This is the fixed body of a hollow robot joint. It holds the motor's stator and the shaft's front bearing, and joins gear to rear plate. Datum: the gear's seating face, rearward plus, angles seen from the rear.

- Gear: brim bore 56, free for 2.3 ahead of the datum; its cup is 42 inside.
- Shaft seal 28×35×4 from −10.5; bearing 25×32×4 from −5.5, 64 N thrust.
- Stator 58×10 from +5, 1 N m, 25 W, with a 2 mm pin groove at 60°. Winding 55 across, from +3.1 to +17.6.
- Rear plate: spigot 58, seat at +22.5. M2.5 screws on 62 at 9.5° and 27.5°, repeated every 90°; 2.5 dowel at 18.5°.
- Front screws on 64: M3 at 15° and every 30°, 2 kN each. Between them M2.5 at 150° and 330°, 2.5 dowels at 60° and 240°, M2 elsewhere.
- Motor leads run rearward 31.4 from the axis, in a 14 wide row at 336°.

Outside at most 78. 1,500 a year.

Stator, bearing and gear must share one axis, so I turn their three seats in one setting, from 6061 bar, which also carries the winding's heat away. A 38 mm boss reaches into the gear's cup with 2 mm to spare all round and holds the seal and the bearing. A 1 mm shoulder stops the stator. The bearing's bore has 0.02 mm clearance for retaining compound, and a snap ring groove behind it takes thrust the other way.

At 70 mm outside, the wall round the stator is 6 mm, enough for the screws on 64. Their M3 threads are 6.5 mm deep: 2,000 N over about 46 mm² of thread is 43 MPa in shear.

From 2.5 mm ahead of the stator's rear end I mill four bays out to 67 mm diameter, leaving a 1.5 mm wall. The leads rise in one. The four pillars between them are 16 mm wide, and each takes a pair of M2.5 threads. It stays bare for the adhesive.

The model, in CadQuery:

```python
"""Motor housing. z runs rearward, and the gear's seating face, the brief's datum, is at z = 30.5 (HOUSING_Z)."""

from math import cos, hypot, radians, sin
import cadquery as cq

BODY_D = 70
HOUSING_Z = 30.5
COVER_Z = 53
RIM = 0.5  # lead-in of the shaft seal's seat
LEAD = 0.3  # lead-in of the boss, the pilot and the seats of bearing and stator
BREAK = 0.2  # chamfer of the outer rims
SLIP = 0.02  # clearance of the bearing's bore, for the retaining compound
PILOT = 0.005  # clearance of the pilot in the gear's brim (H6/h5); it is cut in one holding with the bearing seat
GRIP = 0.01  # interference of the reamed dowel holes
TAP_DRILL = {2: 1.6, 2.5: 2.05, 3: 2.5}
RUN_OUT = 1.2  # drilled depth under a blind thread
DOWEL_D = 2.5
DOWEL_DEEP = 4
BRIM_BORE = 56
FIXED_PCD, FIXED_HOLES, FIXED_THREAD = 64, 12, 6.5
STANDING_ANGLES = [150, 330]
MOUNT_ANGLES = [(k + 0.5) * 360 / FIXED_HOLES for k in range(FIXED_HOLES)]
BETWEEN_ANGLES = list(range(0, 360, 360 // FIXED_HOLES))
FIXED_DOWEL_ANGLES = [60, 240]
SUNK_ANGLES = [a for a in BETWEEN_ANGLES if a not in STANDING_ANGLES + FIXED_DOWEL_ANGLES]
FRONT_BEARING, FRONT_BEARING_Z = (25, 32, 4), 25  # 6705; it locates the shaft, and is bonded in where the gear has centred the shaft
SHAFT_SEAL, SHAFT_SEAL_Z = (28, 35, 4), 20
FRONT_BEARING_END_Z = FRONT_BEARING_Z + FRONT_BEARING[2]
SNAP_GROOVE_D = 33
SNAP_GROOVE_WIDE = 1.3
SNAP_Z = FRONT_BEARING_END_Z
STATOR_D = 58
STATOR_Z = 35.5
LINK_RING_D = 55
STATOR_PIN_Z = 39
STATOR_PIN_ANGLE = 60
STATOR_GROOVE_D = 2.1
BOSS_D, WEB_Z, WEB_END_Z, WEB_D, WEB_LIP_D = 38, 28.7, 31.2, 53, 30
POCKET_D, POCKET_Z = 56, 32
REAR_PCD, COVER_ANGLE, REAR_THREAD = 62, 9.5, 6.5
COVER_ANGLES = [COVER_ANGLE + 90 * k for k in range(4)]
PLATE_STAGGER = 18
PLATE_ANGLES = [a + PLATE_STAGGER for a in COVER_ANGLES]
PILLAR_ANGLE, PILLAR_WIDE = COVER_ANGLE + PLATE_STAGGER / 2, 16  # each of the four takes a cover screw and a plate screw
BAY_D, BAY_Z, BAY_ROUND = 67, 43, 3.5  # the bays between them; the motor's leads rise in one
PLATE_DOWEL_ANGLE = PILLAR_ANGLE
HOUSING_OUTSIDE = [(BOSS_D, SHAFT_SEAL_Z, LEAD), (BOSS_D, WEB_Z), (BRIM_BORE - PILOT, WEB_Z, LEAD), (BRIM_BORE - PILOT, HOUSING_Z),
                   (BODY_D, HOUSING_Z, BREAK), (BODY_D, COVER_Z, BREAK)]
HOUSING_SEAL_SEAT = [(SHAFT_SEAL[1], SHAFT_SEAL_Z, RIM), (SHAFT_SEAL[1], SHAFT_SEAL_Z + SHAFT_SEAL[2]), (WEB_LIP_D, SHAFT_SEAL_Z + SHAFT_SEAL[2])]
HOUSING_INSIDE = [(WEB_LIP_D, FRONT_BEARING_Z), (FRONT_BEARING[1] + SLIP, FRONT_BEARING_Z), (FRONT_BEARING[1] + SLIP, WEB_END_Z, LEAD), (WEB_D, WEB_END_Z),
                  (WEB_D, POCKET_Z), (POCKET_D, POCKET_Z), (POCKET_D, STATOR_Z), (STATOR_D, STATOR_Z), (STATOR_D, COVER_Z, LEAD)]


def polar(pcd, angle):
    return pcd / 2 * cos(radians(angle)), pcd / 2 * sin(radians(angle))


def circle_of(pcd, angles, z=0):
    """Places on a bolt circle."""
    return cq.Workplane("XY", origin=(0, 0, z)).pushPoints([polar(pcd, a) for a in angles])


def chamfered(outline):
    """A closed outline as (radius, z) corners, with its chamfers cut."""
    corners = [cq.Vector(p[0] / 2, p[1]) for p in outline]
    points = []
    for k, corner in enumerate(corners):
        if len(outline[k]) > 2:
            points += [corner + (other - corner).normalized() * outline[k][2] for other in (corners[k - 1], corners[(k + 1) % len(corners)])]
        else:
            points.append(corner)
    return [(p.x, p.y) for p in points]


def blind_threads(places, size, deep, way=1):
    """Tapped holes with the drilled run-out; they run rearward from their mouths, or forward with way=-1."""
    threads = places.circle(size / 2).extrude(way * deep)
    return threads.union(places.circle(TAP_DRILL[size] / 2).extrude(way * (deep + RUN_OUT)))


def ribbed_room(d, rib_d, wide, angle, radius, z0, z1):
    """A round room with four ribs on its wall."""
    floor = cq.Workplane("XY", origin=(0, 0, z0))
    ribs = (
        floor.polarArray(rib_d / 2, 0, 360, len(COVER_ANGLES))
        .rect(BODY_D / 2, wide, centered=(False, True))
        .extrude(z1 - z0)
    )
    return (
        floor.circle(d / 2).extrude(z1 - z0)
        .cut(ribs)
        .edges("|Z")
        .filter(lambda e: hypot(e.Center().x, e.Center().y) > d / 2 - 0.1)
        .fillet(radius)
        .rotate((0, 0, 0), (0, 0, 1), angle)
    )


def housing_room():
    """The room behind the stator, between the four pillars that carry the rear plate."""
    return ribbed_room(BAY_D, LINK_RING_D, PILLAR_WIDE, PILLAR_ANGLE, BAY_ROUND, BAY_Z, COVER_Z)


housing = (
    cq.Workplane("XZ")
    .polyline(chamfered(HOUSING_OUTSIDE + (HOUSING_SEAL_SEAT + HOUSING_INSIDE)[::-1]))
    .close()
    .revolve(360, (0, 0), (0, 1))
)
housing = housing.cut(cq.Workplane("XY", origin=(0, 0, SNAP_Z)).circle(SNAP_GROOVE_D / 2).extrude(SNAP_GROOVE_WIDE))
housing = housing.cut(housing_room())
housing = housing.cut(circle_of(STATOR_D, [STATOR_PIN_ANGLE], STATOR_PIN_Z).circle(STATOR_GROOVE_D / 2).extrude(BAY_Z - STATOR_PIN_Z))

for size, angles in ((3, MOUNT_ANGLES), (2.5, STANDING_ANGLES), (2, SUNK_ANGLES)):
    housing = housing.cut(blind_threads(circle_of(FIXED_PCD, angles, HOUSING_Z), size, FIXED_THREAD))
housing = housing.cut(blind_threads(circle_of(REAR_PCD, COVER_ANGLES + PLATE_ANGLES, COVER_Z), 2.5, REAR_THREAD, way=-1))

housing = housing.cut(circle_of(FIXED_PCD, FIXED_DOWEL_ANGLES, HOUSING_Z).circle((DOWEL_D - GRIP) / 2).extrude(DOWEL_DEEP + RUN_OUT))
housing = housing.cut(circle_of(REAR_PCD, [PLATE_DOWEL_ANGLE], COVER_Z).circle((DOWEL_D - GRIP) / 2).extrude(-(DOWEL_DEEP + RUN_OUT)))

result = housing
```
